A scrubber's brush deck swivels under a slewing gear. Design the spacer that connects the two and lets the services through.
- Deck plate below, its top face the datum; the gear's flat underside lies 45 mm above.
- The gear has a centring spigot, 49.94 mm across and 4 mm long.
- Eight M5 screws come up through the deck on a 65 mm circle, the first at 22.5°, and pass on into the gear.
- Two 6 mm dowels at each face, at 45° and 225° on that circle, carry the swivel torque of 120 N·m peak. Their holes are 5.99 mm in the deck plate and 6.03 mm in the gear.
- Three motor leads and a water tube come down the middle. They leave sideways 16 mm above the deck, at 0°, 90°, 180° and 270°, each in a rubber grip for a 15 mm hole.
- Raised, the deck hangs from it with 370 N.
- Constant splash with detergent. Yearly need: 200.

The screws, dowels and services all lie round one axis, so this is a turned ring. Aluminium 6061-T6 keeps the hanging deck light, and anodising protects it from the splash.

The bore is 50 mm, which fits the gear's spigot and leaves a wide channel for leads and tube. The outside is 80 mm. That makes a 15 mm wall with the 65 mm screw circle in its middle, and 4.75 mm of metal on either side of each 5.5 mm hole.

The four 15 mm side holes run between the screws and miss them by about 2 mm. They stay at 16 mm height, as asked.

Both dowel holes are reamed to 5.99 mm through the full 45 mm, so one pass serves both faces. The lower dowels are tight in the deck plate as well, so plate and column are clamped together for reaming and stay a pair; the upper ones slip into the gear. At 120 N·m each dowel takes 1.85 kN. A small chamfer at the bore's upper end eases the column onto the spigot.

CAD program (FreeCAD, mm):

```python
"""Deck column."""

import math
import FreeCAD as App
import Part
from FreeCAD import Vector

SLEW_PCD_IN = 65
GEAR_PILOT = 50
DOWEL_D = 6
DOWEL_PRESS = DOWEL_D - 0.01
COLUMN_H = 45
DISC_TURNS = (0, 90, -90)
DECK_COLUMN = ([(39.5, 0), (40, 0.5), (40, COLUMN_H - 0.5), (39.5, COLUMN_H)], [(GEAR_PILOT / 2, 0), (GEAR_PILOT / 2, COLUMN_H - 0.5), (GEAR_PILOT / 2 + 0.5, COLUMN_H)])
CLEARANCE = {3: 3.4, 4: 4.5, 4.2: 4.8, 5: 5.5, 6: 6.6, 8: 9, 10: 11}
UP = Vector(0, 0, 1)


def bolt_circle(d, count, start=0):
    turns = [math.radians(start + 360 * k / count) for k in range(count)]
    return [(d / 2 * math.cos(a), d / 2 * math.sin(a)) for a in turns]


GEAR_HOLES, DOWELS = bolt_circle(SLEW_PCD_IN, 8, 22.5), bolt_circle(SLEW_PCD_IN, 2, 45)
COLUMN_LEADS_AT = (*DISC_TURNS, 180)  # the brush motors' leads, and the water tube


def upright_holes(points, d, over=1):
    """Round holes up through the column."""
    return [Part.makeCylinder(d / 2, COLUMN_H + 2 * over, Vector(x, y, -over), UP) for x, y in points]


def side_hole(turn, d, depth, over=1):
    """A round hole from over the column's side in towards its axis."""
    a = math.radians(turn)
    way = Vector(math.cos(a), math.sin(a), 0)
    return Part.makeCylinder(d / 2, depth + over, way * (40 - depth) + Vector(0, 0, 16), way)


def turned(outside, bore):
    points = [Vector(x, 0, z) for x, z in outside + bore[::-1]]
    profile = Part.Face(Part.makePolygon(points + points[:1]))
    return profile.revolve(Vector(0, 0, 0), UP, 360)


column = turned(*DECK_COLUMN)
column = column.cut(upright_holes(GEAR_HOLES, CLEARANCE[5]))
column = column.cut([side_hole(turn, 15, 19) for turn in COLUMN_LEADS_AT])
column = column.cut(upright_holes(DOWELS, DOWEL_PRESS))

result = column
Part.show(result)
```
